This part closes the top and one side of a printer's control box. The base is 340 mm wide, with its underside as height zero. Its side flanges face outward 247.6 mm apart, and its walls end at 251.8. On the covered side, M4 threads sit 9 mm in from each edge at heights of 25 and 215. On the opposite side they sit 9 mm in at 241, above a door that ends at 228.5. All surfaces are powder coated. Two power supplies stand about 7 and 18 mm behind the covered side, and a fan of 64 m³/h on another wall must draw its air over them. The cover has to be earthed by a wire and come off for service. It is used indoors, 150 a year.

One bent sheet can do it: a full side, the roof, and a 24 mm lip that laps over the opposite flange and stops 0.5 mm above the door. It is 1.2 mm DC01, laser-cut, bent twice and powder coated. A drawn or moulded cover would need a tool that 150 a year can't repay.

The lip stands 0.4 mm off its flange. Four coats of powder take up about 0.3 of that, and without it the cover would scrape or jam.

Air enters through 21 slots of 100 × 4 mm in the side. Together they open about 83 cm², so 64 m³/h passes at roughly 2 m/s. The slots run from low to high, in front of both supplies, and are too narrow for a finger. Six 4.5 mm holes meet the base's threads. One more in the roof takes the earth screw, where the coating is masked with tape.

The model, in build123d:

```python
"""Box cover."""

from build123d import *

CLEAR = {3: 3.4, 4: 4.5, 5: 5.5, 6: 6.6, 8: 9}  # clearance holes
SHEET = 1.2
BOX_L = 250
BOX_Y = (-205, 135)
BOX_H = 253
BOX_LAP = 24
LAP_PLAY = 0.4  # four coats of powder take up 0.3 of it
BOX_SCREW_IN, BOX_SCREWS_Z, DOOR_SCREWS_Z = 9, (25, 215), (25, 215, 241)
COVER_EARTH_AT = (180, 50)
VENT_AT, VENT, VENT_PITCH, VENTS = (32, 25), (100, 4), 10, 21  # the fan draws its air in over the two supplies
CUT = Mode.SUBTRACT


def across(axis, at):
    """The sketch plane square to an axis; it is drawn in (y, z), (x, z) or (x, y)."""
    return {"x": Plane.YZ.offset(at), "y": Plane.XZ.offset(-at), "z": Plane.XY.offset(at)}[axis]


def rods(axis, spots, d, ends, mode=Mode.ADD):
    with Locations(across(axis, sum(ends) / 2)), Locations(*spots):
        Cylinder(d / 2, abs(ends[1] - ends[0]), mode=mode)


def holes(axis, spots, d, ends):
    rods(axis, spots, d, ends, CUT)


def outline(points):
    """A closed sketch through (u, v) or (u, v, corner radius)."""
    twice_area = sum(a[0] * b[1] - b[0] * a[1] for a, b in zip(points, [*points[1:], points[0]]))
    with BuildSketch() as sketch:
        Polygon(*[p[:2] for p in (points if twice_area > 0 else points[::-1])], align=None)
        for u, v, r in [p for p in points if len(p) > 2]:
            fillet(sketch.vertices().sort_by_distance((u, v, 0))[0], r)
    return sketch.sketch


def prism(axis, sketch, ends, mode=Mode.ADD):
    extrude(across(axis, ends[0]) * sketch, amount=ends[1] - ends[0], dir=[float(axis == a) for a in "xyz"], mode=mode)


def slots(axis, spots, length, width, ends, turn=0):
    with BuildSketch() as sketch:
        with Locations(*spots):
            SlotOverall(length, width, rotation=turn)
    return extrude(across(axis, ends[0]) * sketch.sketch, amount=ends[1] - ends[0], dir=[float(axis == a) for a in "xyz"], mode=Mode.PRIVATE)


def beside(points, left):
    """The line that runs at a distance to the left of a polyline."""
    ways = [(Vector(b) - Vector(a)).normalized() for a, b in zip(points, points[1:])]
    shifted = []
    for p, a, b in zip(points, [ways[0], *ways], [*ways, ways[-1]]):
        q = Vector(p) + Vector(-a.Y - b.Y, a.X + b.X) * (left / (1 + a.dot(b)))
        shifted.append((q.X, q.Y))
    return shifted


def flanges(axis, face, t, ends):
    """Sheet of thickness t to the left of the line of one face, bent with an inner radius of t."""
    other = beside(face, t)
    turns = [(b[0] - a[0]) * (c[1] - b[1]) > (b[1] - a[1]) * (c[0] - b[0]) for a, b, c in zip(face, face[1:], face[2:])]
    first = [face[0], *[(*p, 2 * t if left else t) for p, left in zip(face[1:], turns)], face[-1]]
    second = [other[0], *[(*p, t if left else 2 * t) for p, left in zip(other[1:], turns)], other[-1]]
    prism(axis, outline(first + second[::-1]), ends)


BOX_SIDE_Y = (BOX_Y[0] + BOX_SCREW_IN, BOX_Y[1] - BOX_SCREW_IN)
COVER_SIDE_SCREWS = [(y, z) for y in BOX_SIDE_Y for z in BOX_SCREWS_Z]
LAP_X, LAP_SCREWS = BOX_L + LAP_PLAY, [(y, DOOR_SCREWS_Z[2]) for y in BOX_SIDE_Y]

with BuildPart() as cover:
    flanges("y", [(LAP_X, BOX_H - BOX_LAP), (LAP_X, BOX_H), (0, BOX_H), (0, 0)], SHEET, BOX_Y)
    holes("x", COVER_SIDE_SCREWS, CLEAR[4], (0, SHEET))
    holes("x", LAP_SCREWS, CLEAR[4], (LAP_X - SHEET, LAP_X))
    add(slots("x", [(VENT_AT[0], VENT_AT[1] + VENT_PITCH * k) for k in range(VENTS)], *VENT, (0, SHEET)), mode=CUT)
    holes("z", [COVER_EARTH_AT], CLEAR[4], (BOX_H - SHEET, BOX_H))

result = cover.part
```
